Pruning shears need a face for the blade to close on; this part is that face, and also the closing stop. Measure along the cutting line from the pivot, and sideways from the blade's centre plane.

- Blade: 3 mm thick, straight edge from 16.5 to 57 mm.
- Jaw: a 4 mm steel plate, 1.5 to 5.5 mm to one side. Its edge lies 4.7 mm below the cutting line, with a rise of about 1.2 mm near 33 mm.
- A 4 mm rivet passes through the jaw 32.7 mm along and 8.8 mm below the line; its tail is set over a 9 mm washer and must not stand proud.
- The blade's heel sweeps a circle of 13.6 mm radius round the pivot.
- Load: 2.5 kN at the heel, 740 N at the tip, always on the centre plane.
- The edge must not be blunted by landing.
- Wet wood and sap; 100,000 a year.

The cut lands beside the jaw, not over it, so the anvil has to resist tipping as well as crushing. I mould it in 30% glass-filled nylon: stiff enough to span sideways off the jaw, yet far softer than a hardened edge.

It is 9 mm wide, with about 5 mm of nylon over the jaw's edge. A web runs down the jaw's side, right under the cut, and the rivet clamps it there. The web is 3.5 mm thick at the rivet. Four pockets from the side away from the jaw keep the walls even, and the largest sinks the washer and the rivet's tail.

The face covers the whole edge with a little to spare at both ends. A V groove 2.4 mm wide and 0.3 mm deep receives the edge.

The mould parts in the blade's plane, and a slide forms the face, so no parting line crosses it.

CAD program (CadQuery, mm):

```python
"""Anvil. It bears on the whole of the jaw's edge, and a ribbed web behind the jaw takes the rivet.

The pivot is the origin. X runs along the cutting line from tip to pivot, so the anvil lies at minus X; the jaw is on the +Z side.
"""

import math

import cadquery as cq

SLOPE = 25  # along the top of the jaw's tang
EDGE = 28  # along the cutting edge, which points at the pivot


def at(angle, x, y):
    """The side-view place of a point that is measured in a slanted frame."""
    c, s = math.cos(math.radians(angle)), math.sin(math.radians(angle))
    return x * c - y * s, x * s + y * c


BLADE_T = 3
JAW_T = 4
JAW_BACK = BLADE_T / 2
TANG_TOP = 11.3
JAW_TAIL = at(SLOPE, 51.7, TANG_TOP)
ANVIL_W, ANVIL_SEAT, ANVIL_NOSE, ANVIL_NOSE_R, ANVIL_BACK = 9, -4.7, -59, 4, -14
GROOVE_W, GROOVE_DEPTH = 2.4, 0.3
RIVET_ON_EDGE = (-32.7, -8.8)
RIVET_HOLE_D = 4.1
ANVIL_WEB = 3.5
ANVIL_OUTLINE = [(-57.3, 1), (ANVIL_NOSE - 0.4, -2.8, 3), (-58, -5.3, 1), (-49, -10, 20), (-35, -13.4, 20),
                 (*at(-EDGE, ANVIL_BACK, -23), 3), at(-EDGE, ANVIL_BACK, -6.3)]
ANVIL_POCKETS = [(-51, -4.3, 6, 3.4), (-42.8, -5.8, 7.2, 6.4), (RIVET_ON_EDGE[0], -9.6, 9.8, 14), (-23.9, -5.6, 4.6, 6)]  # x, y, length, height
JAW_OUTLINE = [
    (*at(EDGE, -59.6, ANVIL_SEAT), 0.7), (-39, -33.1, 30), (-14, -25, 100), (13.1, -9.3, 15), (14.2, 5.2, 0.8),
    (22.5, 4.4, 5), (30, 19.4, 4), (35.8, 21.1, 6), (JAW_TAIL[0], 20.9, 3.5), (*JAW_TAIL, 2),  # tang
    (*at(SLOPE, 12, TANG_TOP), 1), (4, 16.3, 1), (-2, 13.2, 30), (-12.8, 5.3, 9), (*at(EDGE, -18, ANVIL_SEAT), 4),
    (*at(EDGE, -29.5, ANVIL_SEAT), 3), (*at(EDGE, -33, -2.9), 4), (*at(EDGE, -36.2, ANVIL_SEAT), 3)]


def outline(corners):
    """A polygon whose corners are rounded by their third number, if they have one."""
    points = [c[:2] for c in corners]
    sketch = cq.Sketch().polygon(points + points[:1])
    for corner in corners:
        if len(corner) > 2:
            x, y, radius = corner
            sketch = sketch.vertices(cq.selectors.NearestToPointSelector((x, y, 0))).fillet(radius).reset()
    return sketch


def over_anvil():
    """The room above the anvil's face, with its shallow groove."""
    return (
        cq.Workplane("YZ", origin=(-10, 0, 0))
        .polyline([(0, 0), (GROOVE_DEPTH, GROOVE_W / 2), (GROOVE_DEPTH, ANVIL_W), (15, ANVIL_W),
                   (15, -ANVIL_W), (GROOVE_DEPTH, -ANVIL_W), (GROOVE_DEPTH, -GROOVE_W / 2)])
        .close()
        .extrude(ANVIL_NOSE)
    )


def pocket(length, height, inset):
    return cq.Sketch().rect(length - 2 * inset, height - 2 * inset).vertices().fillet(0.8 - inset).reset()


nose = (
    cq.Workplane("XY", origin=(ANVIL_NOSE / 2, 0, 0))
    .box(0.4 - ANVIL_NOSE, 40, ANVIL_W)
    .edges("|Y")
    .fillet(ANVIL_NOSE_R)
)
jaw = (
    cq.Workplane("XY", origin=(0, 0, JAW_BACK))
    .placeSketch(outline(JAW_OUTLINE))
    .extrude(JAW_T)
    .rotate((0, 0, 0), (0, 0, 1), -EDGE)
)

anvil = (
    cq.Workplane("XY")
    .placeSketch(outline(ANVIL_OUTLINE))
    .extrude(ANVIL_W / 2, taper=1)
    .intersect(nose)
    .mirror("XY", union=True)
    .cut(over_anvil())
    .cut(jaw)
)

for x, y, length, height in ANVIL_POCKETS:
    depth = ANVIL_W / 2 + JAW_BACK - ANVIL_WEB
    anvil = anvil.cut(
        cq.Workplane("XY", origin=(x, y, -ANVIL_W / 2))
        .placeSketch(
            pocket(length, height, 0),
            pocket(length, height, 0.1).moved(cq.Location(cq.Vector(0, 0, depth))),
        )
        .loft()
    )

rivet_hole = cq.Workplane("XY", origin=(*RIVET_ON_EDGE, -ANVIL_W)).circle(RIVET_HOLE_D / 2).extrude(2 * ANVIL_W)

result = anvil.cut(rivet_hole)
```
